A radio aerial on a small drone runs up inside a plastic tube. A bracket must hold that tube on the left flank of the moulded canopy. Sizes are from the point where the bracket's screw meets the skin.

- The skin is 1.2 mm thick and gently curved. At the screw a flat pad inside, for the nut, makes it 1.8 mm. It has a 2.2 mm hole for an M2 screw, and a second 2.2 mm hole 4.1 mm toward the nose and 1.9 mm up.
- The tube is 2.6 mm outside, 1.6 mm inside and 69 mm long. Its lower end is 4.8 mm toward the nose, 1 mm up and 3.6 mm out from the skin.
- From there it leans 37 degrees to the rear, seen square to the skin, and 7 degrees outward.
- A 0.9 mm cable enters the tube from below.
- Grass may push the tip sideways with 1 N. The tube must neither turn nor fall out, yet pull out by hand for service.
- 2,000 a year, at low tooling cost.

The tube leans two ways off a curved seat, which would make a mould awkward for so small a piece. Printing in PA12 powder needs no tool and no supports under the seat.

A 1.8 mm lug lies on the skin, shaped to its curve, with a hole for the M2 screw. Beside it a 4.4 mm socket, 5.2 mm long, holds the tube, and a block joins the two.

One newton at the tip twists the bracket with about 70 N mm. A 2 mm peg in the second hole, 4.5 mm from the screw, takes that as 16 N, or 5 MPa in shear. So the screw need not be tight enough to crush the thin skin.

Printed bores are too rough to grip evenly, so the socket is reamed. Two 1 mm rings at 2.52 mm bite on the tube, with a 2.9 mm relief between them. A floor stops the tube, and a 1.6 mm hole passes the cable.

CAD program (FreeCAD, mm):

```python
"""Left tube holder. Its origin is where the screw meets the skin, with x to the rear, y up and z out of the skin.

CANOPY, HOLDER_AT, SOCKET_FROM and AERIAL_TIP are in the drone's own axes: x to its left, y to the rear, z up.
"""

import math
import FreeCAD as App
import Part
from FreeCAD import Vector

PLATE_Z = 2
PLATE_T = 3.5
DECK = PLATE_Z + PLATE_T
M2_CLEAR = 2.2
LEAD_IN = 0.2
STANDOFF_H = 5
WALL = 1.2
FOOT_Z = DECK + STANDOFF_H
CANOPY = [(FOOT_Z, -27.4, 4.2, -24.9, 12.5, -13.8, 21.7, -4.9, 26.3, 0, 21.7, 4.9, 12.9, 12.9, 4.5, 21.7, 24.2),
          (15, -27, 4.1, -24.5, 12.4, -13.7, 21.2, -4.8, 25.4, 0, 21.2, 4.8, 12.7, 12.7, 4.4, 21.5, 24),
          (19, -26.2, 4.3, -23.6, 12.3, -13.6, 19.5, -5.2, 22.5, 0, 19.5, 5.2, 12.5, 12.5, 4.3, 21.2, 23.6),
          (23.5, -23.2, 5.6, -21, 12.1, -13.5, 16.4, -6.2, 17.8, 0, 16.4, 5.8, 11.8, 12, 4.4, 19.8, 21.9),
          (29, -20.3, 6.7, -18.7, 11.8, -13.4, 14.4, -6.7, 15.1, -0.5, 13.9, 5.2, 10.4, 10.1, 4.7, 13.6, 14.4),
          (35, -19, 6.6, -17.5, 11.4, -13.1, 13.1, -7.2, 13.4, -1.8, 12.4, 3.6, 9.4, 8.1, 4.7, 10.2, 10.6),
          (41, -17.7, 5.9, -16.5, 10.5, -12.4, 12.2, -7.6, 12.3, -3.2, 11.2, 1.4, 8.4, 5, 4.3, 6.7, 7.1),
          (46, -15.7, 4.9, -14.7, 8.5, -11.6, 9.9, -8, 9.9, -4.9, 8.9, -1.4, 6.6, 1.3, 3.4, 2.7, 3.1),
          (49.6, -12.2, 2.9, -11.7, 4.9, -10, 5.8, -8.1, 5.8, -6.4, 5.2, -4.4, 3.8, -2.8, 2, -1.9, -1.6),
          (51, -8.2, 0.5, -8.1, 0.9, -7.8, 1.1, -7.5, 1.1, -7.1, 1, -6.7, 0.7, -6.4, 0.4, -6.2, -6.1)]
HOLDER_AT, HOLDER_YAW, HOLDER_PITCH = (14, -9.9, 25.3), -30, 13  # where the screw meets the skin, and how it points
HOLDER_T, HOLDER_W = 1.8, 5.8
PEG_AT, PEG_D, PEG_L = (-4.1, 1.9), 2, 1  # a peg in a second hole keeps the holder from turning
SOCKET_FROM, AERIAL_TIP = (14.2, -16.2, 26.3), (31.4, 22.3, 83.2)
SOCKET_D, SOCKET_L, SOCKET_FLOOR = 4.4, 5.2, 1
AERIAL_TUBE_D = 2.6
AERIAL_TUBE_BORE = 1.6
AERIAL_GRIP = 0.08
GRIP_RING_W, SOCKET_RELIEF_D = 1, 2.9  # two rings in the socket bite into the tube


def evenly(rows, count):
    """Rows at even steps on smooth curves through the given ones, which never overshoot them."""
    steps = [math.hypot(b[0] - a[0], max(abs(v - u) for u, v in zip(a[1:], b[1:]))) for a, b in zip(rows, rows[1:])]
    rates = [[(v - u) / h for u, v in zip(a, b)] for a, b, h in zip(rows, rows[1:], steps)]
    inner = [[2 * p * q / (p + q) if p * q > 0 else 0 for p, q in zip(a, b)] for a, b in zip(rates, rates[1:])]
    slopes, out = [rates[0], *inner, rates[-1]], []
    for i in range(count):
        s, k = i * sum(steps) / (count - 1), 0
        while k < len(steps) - 1 and s > steps[k]:
            s, k = s - steps[k], k + 1
        t, h = s / steps[k], steps[k]
        out.append([(1 + 2 * t) * (1 - t) ** 2 * a + t * (1 - t) ** 2 * h * p + t * t * (3 - 2 * t) * b + t * t * (t - 1) * h * q
                    for a, b, p, q in zip(rows[k], rows[k + 1], slopes[k], slopes[k + 1])])
    return out


def polar(radius, angle):
    return radius * math.cos(math.radians(angle)), radius * math.sin(math.radians(angle))


def placed(origin, x_dir, z_dir):
    """The placement with this origin, x and z."""
    return App.Placement(origin, App.Rotation(x_dir, z_dir.cross(x_dir), z_dir, "ZXY"))


HOLDER_WAY = Vector(*polar(math.cos(math.radians(HOLDER_PITCH)), HOLDER_YAW), math.sin(math.radians(HOLDER_PITCH)))
HOLDER_PLANE = placed(Vector(*HOLDER_AT), Vector(0, 0, 1).cross(HOLDER_WAY), HOLDER_WAY)
AERIAL_WAY = Vector(*AERIAL_TIP) - Vector(*SOCKET_FROM)


def spline(points, tangent):
    """A cubic spline through the points, one unit of parameter apart, with this exact derivative at both ends."""
    last = len(points) - 1
    slopes = [tangent] * (last + 1)
    for _ in range(40):  # settles the slopes at which the curvature is continuous
        for i in range(1, last):
            slopes[i] = ((points[i + 1] - points[i - 1]) * 3 - slopes[i - 1] - slopes[i + 1]) * 0.25
    after = [p + m * (1 / 3) for p, m in zip(points, slopes)]
    before = [p - m * (1 / 3) for p, m in zip(points, slopes)]
    poles = [points[0], after[0], *(after[i] * 2 - before[i + 1] for i in range(1, last)), before[last], points[last]]
    curve = Part.BSplineCurve()
    curve.buildFromPolesMultsKnots(poles, [4, *[1] * (last - 1), 4], [float(i) for i in range(last + 1)], False, 3)
    return curve


def canopy_body():
    """The canopy's skin as one solid."""
    wires = []
    for z, nose, *flank, back in evenly(CANOPY, 22):
        side = list(zip(flank[::2], flank[1::2]))
        points = [Vector(x, y, z) for x, y in [(0, back), *((-x, y) for x, y in side[::-1]), (0, nose), *side]]
        across = (points[1] - points[-1]) * 0.45
        wires.append(Part.Wire([spline([*points, points[0]], across).toShape()]))
    return Part.makeLoft(wires, True, False, False, 8)


to_seat = HOLDER_PLANE.inverse()
socket = to_seat.multVec(Vector(*SOCKET_FROM))
axis = to_seat.Rotation.multVec(AERIAL_WAY).normalize()
across = axis.cross(Vector(0, 0, 1)).normalize()
block = placed(socket, across, axis)  # its y points at the canopy

# The plate wraps the screw's round pad and three corners of the socket's outline
near, far, end = [Vector(p.x, p.y, -WALL) for p in (socket + across * (SOCKET_D / 2),
                                                    socket - across * (SOCKET_D / 2),
                                                    socket + axis * SOCKET_L - across * (SOCKET_D / 2))]
radius = HOLDER_W / 2
start_angle = math.degrees(math.atan2(near.y, near.x) + math.acos(radius / math.hypot(near.x, near.y)))
end_angle = math.degrees(math.atan2(end.y, end.x) - math.acos(radius / math.hypot(end.x, end.y)))
arc = [Vector(*polar(radius, a), -WALL) for a in (start_angle, (start_angle + end_angle) / 2, end_angle)]
outline = Part.Wire([Part.Arc(*arc).toShape(),
                     Part.LineSegment(arc[2], end).toShape(),
                     Part.LineSegment(end, far).toShape(),
                     Part.LineSegment(far, near).toShape(),
                     Part.LineSegment(near, arc[0]).toShape()])
holder = Part.Face(outline).extrude(Vector(0, 0, HOLDER_T + WALL))

web = Part.makeBox(SOCKET_D, socket.z, SOCKET_L, Vector(-SOCKET_D / 2, 0, 0)).transformed(block.toMatrix())
holder = holder.fuse(web).removeSplitter()
holder = holder.fuse(Part.makeCylinder(SOCKET_D / 2, SOCKET_L, socket, axis)).removeSplitter()

relief_l = SOCKET_L - SOCKET_FLOOR - 2 * GRIP_RING_W
holder = holder.cut(Part.makeCylinder(AERIAL_TUBE_BORE / 2, 2 * SOCKET_L, socket - axis * SOCKET_L, axis))
holder = holder.cut(Part.makeCylinder((AERIAL_TUBE_D - AERIAL_GRIP) / 2, 2 * SOCKET_L, socket + axis * SOCKET_FLOOR, axis))
holder = holder.cut(Part.makeCylinder(SOCKET_RELIEF_D / 2, relief_l, socket + axis * (SOCKET_FLOOR + GRIP_RING_W), axis))
holder = holder.cut(Part.makeCylinder(M2_CLEAR / 2, 2 * (HOLDER_T + WALL), Vector(0, 0, -HOLDER_T - WALL)))
holder = holder.cut(canopy_body().transformed(to_seat.toMatrix()))

peg = Part.makeCylinder(PEG_D / 2, PEG_L + HOLDER_T / 2, Vector(*PEG_AT, -PEG_L))
holder = holder.fuse(peg).removeSplitter()
holder = holder.makeChamfer(LEAD_IN, [min(holder.Edges, key=lambda e: e.CenterOfMass.z)])

result = holder
Part.show(result)
```
